Oil mist and splashes must stay out from under the encoder cover of a servo motor (IP44, up to 90 °C). The joint is flat. Positions are from the shaft axis, y upward.

- Cover rim, outside: a circle of 23.5 mm radius below; above, a square shape 40.4 mm wide that ends at y 27, with 2 mm corners and 4 mm blends at the sides. The wall is 2 to 3 mm thick.
- The cover's feet hold the joint open by 0.8 mm. Two of them, 2.6 mm square, stand inside the rim at x ±11, y 22.3.
- Two M3 screws pass inside the rim at x ±15, y 22.
- The bracket has a round pilot, 40.7 mm across and 2 mm high, inside the rim.

Production is 20,000 motors a year, one gasket each.

A flat joint needs only a flat ring, so I cut it from nitrile sheet, which stands oil, on a steel-rule die.

The sheet is 1 mm thick. The cover's feet stop at 0.8 mm, so it is squeezed by a fifth however hard the screws are tightened.

The outside follows the cover's rim, so nothing stands out. The ring is 3.1 mm wide, which covers even the thickest wall. It also sets the inner radius to 20.4 mm, just over the pilot's 20.35 mm, so the gasket centres itself while the cover is put on. At the top the inner edge lies at y 23.9, 0.3 mm clear of the square feet. The round pilot still lets the gasket turn, and about 1.5° would bring that edge under a foot, so the fitter lines its straight top up with the cover's before tightening the screws. The two screws pass inside the ring, so it needs no holes, but their heads must be sealed separately.

CAD program (build123d, mm):

```python
"""Cover gasket."""

from build123d import *

COVER_R = 23.5
COVER_HALF = 20.2
COVER_TOP = 27
COVER_CORNER_R = 2
COVER_BLEND_R = 4
COVER_GASKET_T = 1
GASKET_W = 3.1


def cover_outline(z, radius, half, top, corner=COVER_CORNER_R, blend=COVER_BLEND_R):
    """Round below and square above."""
    with BuildSketch(Plane.XY.offset(z)) as outline:
        with Locations(Rot(0, 0, 90)):
            Circle(radius)
        Rectangle(2 * half, top, align=(Align.CENTER, Align.MIN))
        fillet(outline.vertices().group_by(Axis.Y)[-1], corner)
        fillet(outline.vertices().filter_by(lambda v: abs(abs(v.X) - half) < 1e-6 and v.Y < top / 1.5), blend)
    return outline.sketch


def cover_gasket_outlines():
    return [cover_outline(0, COVER_R - inset, COVER_HALF - inset, COVER_TOP - inset) for inset in (0, GASKET_W)]


outside, inside = cover_gasket_outlines()
with BuildPart() as gasket:
    extrude(outside, amount=COVER_GASKET_T)
    extrude(inside, amount=COVER_GASKET_T, mode=Mode.SUBTRACT)

result = gasket.part
```
